- Closes the top of a welded box beam that runs the length of a rail cart, one beam over each rail. Datum: the beam's middle, x along it, y across.
- Two webs, 25.4 mm thick, stand under it with mid-planes at y = ±92. Their height can be cut to suit.
- Deck plates lie on it over its whole length.
- End plates close the beam, with inner faces at x = ±1,987.3.
- Cross beams and ribs meet the webs from both sides and can be notched round it.
- Bending: 83 kN m at mid-length, where the webs are 330 mm deep and a 280 × 25.4 mm plate closes the bottom. At x = ±1,268 it is 9.9 kN m; there the webs are only 99 mm deep and the bottom is open for a wheel.
- Fitters reach in along its underside.
- Needed: 120 a year.

The section over the wheels governs, since there this plate is the only flange. With 280 × 25.4 mm on two 99 mm webs, the section modulus at the webs' lower edge is 184,000 mm³, and 9.9 kN m gives 54 MPa. A 12.7 mm plate on the same webs would raise that to 68 MPa. At mid-length the closed box sees only 26 MPa.

The width leaves a 35 mm ledge outside each web, room for a fillet weld along the full length. The plate is 3,974.6 mm long, to butt against both end plates.

It is a plain rectangle, laser cut from S355. The long lower edges are broken by 0.5 mm, because hands reach them. The upper edges and the ends stay square for welding.

The part in CadQuery (millimetres):

```python
"""Top flange."""

import cadquery as cq

THIN = 12.7
THICK = 25.4
EDGE_BREAK = 0.5  # on the plates whose cut edges a hand meets
DECK_L = 4000
INSIDE_Y = DECK_L / 2 - THIN
FLANGE_W = 280

# edges that are welded stay square
flange = (
    cq.Workplane("XY")
    .box(2 * INSIDE_Y, FLANGE_W, THICK, centered=(True, True, False))
    .faces("<Z")
    .edges("|X")
    .chamfer(EDGE_BREAK)
)

result = flange
```
